We need a catch that holds a metronome's pendulum rod still for carrying and lifts clear with a thumb. Datum: the scale's top edge on the centreline, at the dial face; y is up, z forward.

- Rod tip: 3.0 mm wide, 1.1 thick, top at y 1.2, mid-plane at z 2.6. It may stand 1.3 mm off centre when caught.
- Front wall: 1.5 thick, with a 1.5 wide slot centred 1.6 to the right, from y -12.5 to 3.9. The scale, 0.3 thick and flush, closes the slot below y 0.
- Below the scale's edge, a window 6.1 wide, y -4.5 to -0.6, for fitting from behind before the scale goes on.
- Detent rib on the wall's rear face: y 0.9 to 3.3, 0.3 high, 40° flanks.
- Room behind: 11.2 either side of centre.
- In front: the dial face ends at y 5.4, in a step 0.5 high. The rod's sliding weight comes up to y -0.5.

It should click at about 4 N and stand 8 N sideways from the rod. Indoor use, 60,000 a year.

One acetal moulding does the holding, guiding and clicking, since acetal slides dry and springs well. The head is 5.8 mm wide, so it passes the window. Its prongs stand 3.2 mm apart round the 3.0 mm tip, below which a vee opens to 5.6 mm and gathers a rod 1.3 mm aside.

A 1.3 mm square stem runs in the slot. Between the scale's edge and the slot's top it has 2.6 mm of travel, which lifts the prongs 1 mm clear of the rod. An 8.5 mm tail behind the scale keeps the catch square.

The click comes from an 18 × 3 × 0.8 mm leaf with a nub at each end. Riding over the rib bends each arm 0.55 mm, which gives about 1.3 N a side and, on 40° flanks with friction, nearly 4 N at the thumb.

The stem is the weak point: 8 N at 2.6 mm gives 57 MPa, against a yield of about 65.

CAD program (CadQuery, mm):

```python
"""Catch. Pushed down, the vee of its fork gathers the rod's tip. A leaf behind the front clicks over a rib, under about 4 N.
The origin is at the scale's top edge on the centreline, but on the rod's mid-plane, 2.6 in front of the dial face."""

from math import cos, radians, sin, tan
import cadquery as cq

WALL = 1.5
CASE_DRAFT = 0.6
KNEE = 41.5  # above this height the front leans back
LEAN = 3
PANEL_DEPTH = 0.5
PIVOT_Y = -2.4
PIVOT_Z = 36.5
ROD_T = 1.1
EAR_W = 3
SCALE_T = 0.3
CATCH_W = 5.8
CATCH_H = 2.7
FORK_H = 1.3
TAB_W = 1.8
STEM_X = 1.6
PRONG_Z, PRONG_DROP, VEE_H, STEM, STEM_L = 0.7, 0.4, 0.8, 1.3, 8.5
CATCH_LEAF_L, CATCH_LEAF_H, CATCH_LEAF_T, CATCH_LEAF_GAP, CATCH_PRELOAD = 18, 3, 0.8, 0.5, 0.25
NUB_Y = 0.8
NUB_W = 1.6
DETENT_ANGLE = 40
PENDULUM = cq.Plane(origin=(0, PIVOT_Y, PIVOT_Z), xDir=(1, 0, 0), normal=(0, -cos(radians(LEAN)), sin(radians(LEAN))))
DIAL_Z = PENDULUM.toLocalCoords(cq.Vector(0, PANEL_DEPTH, KNEE)).z


floor, half, leaf = -ROD_T / 2 - 0.5, EAR_W / 2 + 0.1, DIAL_Z - WALL - CATCH_LEAF_GAP

catch = (
    cq.Workplane("XY", origin=(0, 0, DIAL_Z))
    .moveTo(0, FORK_H / 2)
    .rect(CATCH_W, FORK_H)
    .extrude(floor - DIAL_Z)
    .moveTo(STEM_X, CATCH_H / 2)
    .rect(TAB_W, CATCH_H)  # thumb tab
    .extrude(floor - DIAL_Z)
)

# the fork has a second prong, and both have a lead-in
prongs = (
    cq.Workplane("XY", origin=(0, 0, floor - 0.5))
    .polyline([(half, FORK_H), (half, VEE_H - PRONG_DROP), (CATCH_W / 2 - 0.1, -PRONG_DROP), (CATCH_W / 2, -PRONG_DROP), (CATCH_W / 2, FORK_H)])
    .close()
    .extrude(PRONG_Z - floor + 0.5)
    .mirror("YZ", union=True)
)

stem = (
    cq.Workplane("XZ")
    .moveTo(STEM_X, (leaf + DIAL_Z) / 2)
    .rect(STEM, DIAL_Z - leaf)
    .extrude(-STEM)
)

# its tail runs behind the scale and keeps it square
tail_bottom, tail_top = leaf - 0.2, DIAL_Z - SCALE_T - 0.1
tail = (
    cq.Workplane("XZ")
    .moveTo(STEM_X, (tail_bottom + tail_top) / 2)
    .rect(STEM, tail_top - tail_bottom)
    .extrude(STEM_L, taper=CASE_DRAFT)
)

spring = (  # leaf
    cq.Workplane("YZ", origin=(STEM_X, 0, 0))
    .moveTo(NUB_Y, leaf - CATCH_LEAF_T / 2)
    .rect(CATCH_LEAF_H, CATCH_LEAF_T)
    .extrude(CATCH_LEAF_L / 2, both=True)
)

catch = catch.union(prongs).union(stem).union(tail).union(spring)

nub = CATCH_LEAF_GAP + CATCH_PRELOAD
foot = nub / tan(radians(DETENT_ANGLE))
for side in (1, -1):  # its nubs
    catch = catch.union(
        cq.Workplane("YZ", origin=(STEM_X + side * (CATCH_LEAF_L - NUB_W) / 2, 0, 0))
        .polyline([(NUB_Y - foot, leaf), (NUB_Y + foot, leaf), (NUB_Y, leaf + nub)])
        .close()
        .extrude(NUB_W / 2, both=True)
    )

result = catch
```
